- Turned by hand to press a tailstock's centre into the work.
- It sits on the end of an M10 x 1.5 feed screw. Datum: the face of the tailstock's cap, on the screw's axis.
- The screw's end is 10 mm in diameter and stands out 16 mm. A flat, 4 mm from the axis, begins 1 mm from the cap.
- The cap is 44 mm across and does not turn. Fingers must not be pinched against it.
- The thrust is taken by a plain collar on the screw, 18 mm across, which turns against the cap's inner face round a 10 mm bore.
- A tank wall, 89 mm behind the cap at the worst place, ends well below the screw.
- Thrust wanted at the centre: 500 N. Take the thread as 25 % efficient.
- Wet hands, coolant.
- 200 a year.

For 500 N the thread needs 500 x 1.5 / (2π x 0.25) = 480 N mm. The collar rubs at a mean radius of 7 mm; with a friction of 0.15 it adds 500 x 0.15 x 7 = 525 N mm. On a 57 mm wheel the two make about 1000 / 28.5 = 35 N at the rim, a firm pull for thumb and fingers.

The rim is 8 mm thick and stands on a hub 20 mm across and 8 mm long, which keeps it 8 mm off the cap. Together they use the screw's 16 mm. Three windows leave spokes 6 mm wide, and their 2.6 mm corners suit a small end mill and give fingers a hold.

An M4 set screw through the hub bears on the shaft's flat, so the wheel cannot slip round. It comes off with one key.

I mill it from 6061-T6, hub up, then face the other side in soft jaws. At 200 a year a casting die would not pay. Tumbling rounds the edges, and anodising resists coolant.

CAD program (CadQuery, mm):

```python
"""Handwheel. z = 0 is the hub's end, which runs 0.1 off the cap's face; z points away from the cap."""

import cadquery as cq

BACK = (0, 1, 0)
UP = (0, 0, 1)

windows = (
    cq.Workplane(cq.Plane((0, 0, 8), BACK, UP))
    .circle(22.5)
    .circle(10.5)
    .extrude(8)
    .polarArray(16.5, 0, 360, 3)
    .rect(15, 6)
    .cutThruAll()
    .edges("|Z")
    .fillet(2.6)
)

wheel = (
    cq.Workplane("XY")
    .circle(20 / 2)
    .extrude(8)
    .union(cq.Workplane("XY", origin=(0, 0, 8)).circle(57 / 2).extrude(8))
    .cut(windows)
    .cut(cq.Workplane("XY").circle(10 / 2).extrude(16))
    .cut(cq.Workplane("XZ", origin=(0, 10, 4)).circle(4 / 2).extrude(7))
)

result = wheel
```
